Design the open box that carries samples under a delivery drone. It must take a packet of 160 x 160 x 80 mm weighing 2.5 kg, under a lid that dips 5 mm into its mouth.

The box hangs by its rim in two rails. Their inner faces are 200 mm apart, and their grooves are 8.5 mm deep and 4.4 mm high. The lid's own rim, 1.9 mm thick, lies on yours in the same grooves. A 4 mm spring pin locks the box: it comes in from one side, 92 mm ahead of the centre, and reaches 3 mm into a rim 216 mm wide. The grooves are closed at the rear, and stop the rim 108 mm behind the centre. Users will put the box in either way round. The ground is 260 mm below the rails' grooves.

At a 3 g landing each rail bears about 41 N. Outdoors, sun and rain; 20 a year, with little money for tools.

Twenty boxes a year do not pay for an injection mould, so I vacuum form ASA, which stands sunlight, from 3 mm sheet over a simple tool. The walls come out at about 1.7 mm and the rim at 1.9 mm.

The walls have 3° of draft, to leave the tool. The bottom is 182 mm square and the mouth 192 mm, so the box passes between the rails with almost 4 mm on each side. At 98.6 mm high it keeps almost 92 mm free under the lid. Corners of 12 mm and a 6 mm bottom edge keep the sheet from thinning too much.

The rim is 216 mm square and lies 8 mm deep in each groove. Bending it at the wall takes 41 N x 12 mm over 130 mm³, about 4 MPa, which ASA bears easily.

A router trims the rim and cuts eight notches, 5 mm long and 4.5 mm deep, 92 mm to each side of the middle of every edge. The pin then finds one whichever way round the box goes in. Four notches, in the side edges alone, would lock it only forwards and backwards: nothing keeps a user from putting the square box in turned by a quarter, and it could then slide out in flight. The pin passes through both rims, and a lid without a notch there would keep it out of the box's too, so I ask the lid's designer for the same eight in the lid's rim.

The model, in CadQuery:

```python
"""Cargo box. z = 0 is the top of its rim, and -y points ahead; names that end in _Z are heights in the drone."""

import math
import cadquery as cq

WALL = 1.6  # of the drone's tray, under which the rails are screwed
SHEET = 1.5  # of the drone's deck, not the sheet that the box is formed from
TUB_Z = -22  # underside of that tray at its sides
SHORT_POST = 8
RAIL_POST = 30
DECK_Z = TUB_Z + SHORT_POST - SHEET  # underside of the drone's deck, over the tray
TROUGH_Z = DECK_Z - RAIL_POST - WALL  # underside of the tray at the rails, and so their top
BOX_HALF, BOX_Z, BOX_R, BOX_DRAFT, BOX_WALL = 91, -153, 12, 3, 1.7
RIM_HALF = 108
RIM_R = 3
RIM_T = 1.9
RAIL = (24, 236, 14)
GROOVE = 4.4
LATCH_Y = -92
LATCH_NOTCH = 5


def tan(degrees):
    return math.tan(math.radians(degrees))


BOTH = (1, -1)
RIM_Z = TROUGH_Z - RAIL[2] / 2 - GROOVE / 2 + RIM_T  # top of the box's rim, as it lies in the rails
BOX_H = RIM_Z - BOX_Z


def notches(points, length, width):
    return (
        cq.Workplane("XY")
        .pushPoints(points)
        .rect(length, width)
        .extrude(-RIM_T)
        .edges("|Z")
        .fillet(2.2)
    )


def rim():
    plate = (
        cq.Workplane("XY")
        .rect(2 * RIM_HALF, 2 * RIM_HALF)
        .extrude(-RIM_T)
        .edges("|Z")
        .fillet(RIM_R)
    )
    sides = [(a * RIM_HALF, b * LATCH_Y) for a in BOTH for b in BOTH]
    ends = [(a * LATCH_Y, b * RIM_HALF) for a in BOTH for b in BOTH]  # for a box turned by a quarter
    return plate.cut(notches(sides, 9, LATCH_NOTCH)).cut(notches(ends, LATCH_NOTCH, 9))


def well(mouth, depth, inset, edge, top=0):
    """A drafted well under z = 0, mouth its half width there; with an inset, the room inside it."""
    sections = []
    for z in (inset - depth, top):
        half = mouth - inset + z * tan(BOX_DRAFT)
        section = cq.Sketch().rect(2 * half, 2 * half).vertices().fillet(half - BOX_HALF + BOX_R)
        sections.append(section.moved(cq.Location(cq.Vector(0, 0, z))))
    return (
        cq.Workplane("XY")
        .placeSketch(*sections)
        .loft(ruled=True)
        .faces("<Z")
        .edges()
        .fillet(edge - inset)
    )


BOX_WELL = (BOX_HALF + BOX_H * tan(BOX_DRAFT), BOX_H)
BOX_EDGE = 6

result = (
    rim()
    .union(well(*BOX_WELL, 0, BOX_EDGE))
    .cut(well(*BOX_WELL, BOX_WALL, BOX_EDGE, top=2))
)
```
